The nose closes the front of an ROV's pressure tube at 100 m and holds its window. Datum is the tube's front end face, a ring from 101.4 to 109 mm in diameter. Behind it the tube's bore is 100 mm for 22 mm.

A ring behind the tube's collar pulls the nose on with six M3 screws on a 117 mm circle; they reach 7 mm past the datum. The domed window has a 77.9 mm rim with a 74 x 2 mm O-ring, and a flat seat 34 mm ahead. Its outer face is a ball of 66 mm radius, centred 12 mm behind the datum. A camera plate of 69.5 mm, its front also at 34 mm, needs support at its edge. The hull behind is 131 mm across.

Weight here drops the bow, so keep it light. 50 a year.

Water pushes the nose onto the tube with pi/4 x 100² x 1.0 MPa = 7.9 kN. The flat base passes this into the tube's end face, about 6 MPa, so the screws carry none of it.

Polycarbonate is light and tough, and turns from bar. The outside continues the window's ball, down to 130 mm at the hull. A 99.8 mm spigot, 22 mm long, has two grooves for 2.62 mm O-rings; their 95.8 mm floors give 20% squeeze.

The inside widens to 108 mm ahead of the spigot to save weight. Away from the screw holes, the wall between this hollow and the ball is at least 4.7 mm: 1.0 x 66 / (2 x 4.7) = 7 MPa. At the corner between spigot and flat base only 3.5 mm is left; as a plain tube that takes 1.0 x 50 / 3.5 = 14 MPa. Between the O-ring grooves and the 90 mm bore it is (95.8 - 90) / 2 = 2.9 mm. Water reaches the front groove, so there the spigot takes 1.0 x 47.9 / 2.9 = 17 MPa, under a third of polycarbonate's yield of some 60 MPa. Further forward a 70 mm land steadies the camera plate, and a 78 mm seat takes the window. The M3 threads are blind, 8 mm deep, so they open no leak path.

CAD program (build123d, mm):

```python
"""Nose."""

import math
from build123d import *

LEAD_IN = 0.5
PITCH = {2: 0.4, 3: 0.5, 4: 0.7, 5: 0.8, 8: 1, 10: 1, 14: 1}
NOSE_R = 66
NOSE_H = 54
WINDOW_D = 78
WINDOW_OPEN = 70
WINDOW_SEAT = 34
NOSE_BORE, NOSE_CONE = 90, (26, 31)
NOSE_RELIEF_D, NOSE_RELIEF = 108, (1, 7, 17)    # the hollow widens ahead of the spigot and lightens the bow
TUBE_ID = 100
PLUG_L, PLUG_PLAY = 22, 0.2                     # the spigot's length, and its play in the tube's bore
GROOVE_D = 95.8
GROOVE_W = 3.3
GROOVES = (11, 17)
RETAINER_PCD = 117
RETAINER_SCREWS = 6
NOSE_TAP, NOSE_DRILL = 8, 9.5
DOWN = (Align.CENTER, Align.CENTER, Align.MAX)


def at(point, way=(0, 0, 1)):
    """A place at point whose z is way."""
    return Location(Plane(origin=point, z_dir=way))


def polar(r, angle):
    return r * math.cos(math.radians(angle)), r * math.sin(math.radians(angle))


def contour(points):
    """The half section of a round piece from (r, z) corners; a third number is the radius of an arc that ends there, anticlockwise if positive."""
    with BuildSketch(Plane.XZ) as section:
        with BuildLine():
            for a, b in zip(points, points[1:] + points[:1]):
                RadiusArc(a[:2], b[:2], -b[2]) if len(b) > 2 else Line(a[:2], b[:2])
        make_face()
    return section.sketch


def holes(places, d, depth):
    with Locations(*places):
        Cylinder(d / 2, depth, align=DOWN, mode=Mode.SUBTRACT)


def tapped(places, d, thread, drilled):
    """Blind tapped holes that end in the drill's point."""
    core = (d - PITCH[d]) / 2
    holes(places, d, thread)
    holes(places, 2 * core, drilled)
    with Locations(*[p * Pos(0, 0, -drilled) for p in places]):
        Cone(0, core, core * math.tan(math.radians(31)), align=DOWN, mode=Mode.SUBTRACT)


def ball_z(r, radius=NOSE_R):
    """Height over the nose's base at which a ball about the nose's centre is r from the axis."""
    return NOSE_H - NOSE_R + math.sqrt(radius ** 2 - r ** 2)


def groove_section(root_d, z0, z1):
    return contour([(root_d / 2, z0), (root_d / 2 + 3, z0), (root_d / 2 + 3, z1), (root_d / 2, z1)])


PLUG_R, NOSE_BASE_R = (TUBE_ID - PLUG_PLAY) / 2, math.sqrt(NOSE_R ** 2 - (NOSE_R - NOSE_H) ** 2)
NOSE_OUTSIDE = [(WINDOW_D / 2 + LEAD_IN, ball_z(WINDOW_D / 2 + LEAD_IN)), (NOSE_BASE_R, 0, -NOSE_R)]
NOSE_PLUG = [(PLUG_R, 0), (PLUG_R, 1 - PLUG_L), (PLUG_R - LEAD_IN, -PLUG_L)]
NOSE_INSIDE = [(NOSE_BORE / 2 + LEAD_IN, -PLUG_L), (NOSE_BORE / 2, LEAD_IN - PLUG_L), (NOSE_BORE / 2, NOSE_CONE[0]), (WINDOW_OPEN / 2, NOSE_CONE[1])]
NOSE_HOLLOW = [(NOSE_BORE / 2, NOSE_RELIEF[0]), (NOSE_RELIEF_D / 2, NOSE_RELIEF[1]), (NOSE_RELIEF_D / 2, NOSE_RELIEF[2]), (NOSE_BORE / 2, NOSE_CONE[0])]
NOSE_SEAT = [(WINDOW_OPEN / 2, WINDOW_SEAT), (WINDOW_D / 2, WINDOW_SEAT), (WINDOW_D / 2, NOSE_OUTSIDE[0][1] - 1)]
RETAINER_HOLES = [polar(RETAINER_PCD / 2, 30 + k * 360 / RETAINER_SCREWS) for k in range(RETAINER_SCREWS)]

with BuildPart() as nose:
    revolve(contour(NOSE_OUTSIDE + NOSE_PLUG + NOSE_INSIDE + NOSE_SEAT), Axis.Z)
    revolve(contour(NOSE_HOLLOW), Axis.Z, mode=Mode.SUBTRACT)
    for z in GROOVES:
        revolve(groove_section(GROOVE_D, -z - GROOVE_W / 2, -z + GROOVE_W / 2), Axis.Z, mode=Mode.SUBTRACT)
    tapped([at((x, y, 0), (0, 0, -1)) for x, y in RETAINER_HOLES], 3, NOSE_TAP, NOSE_DRILL)

result = nose.part
```
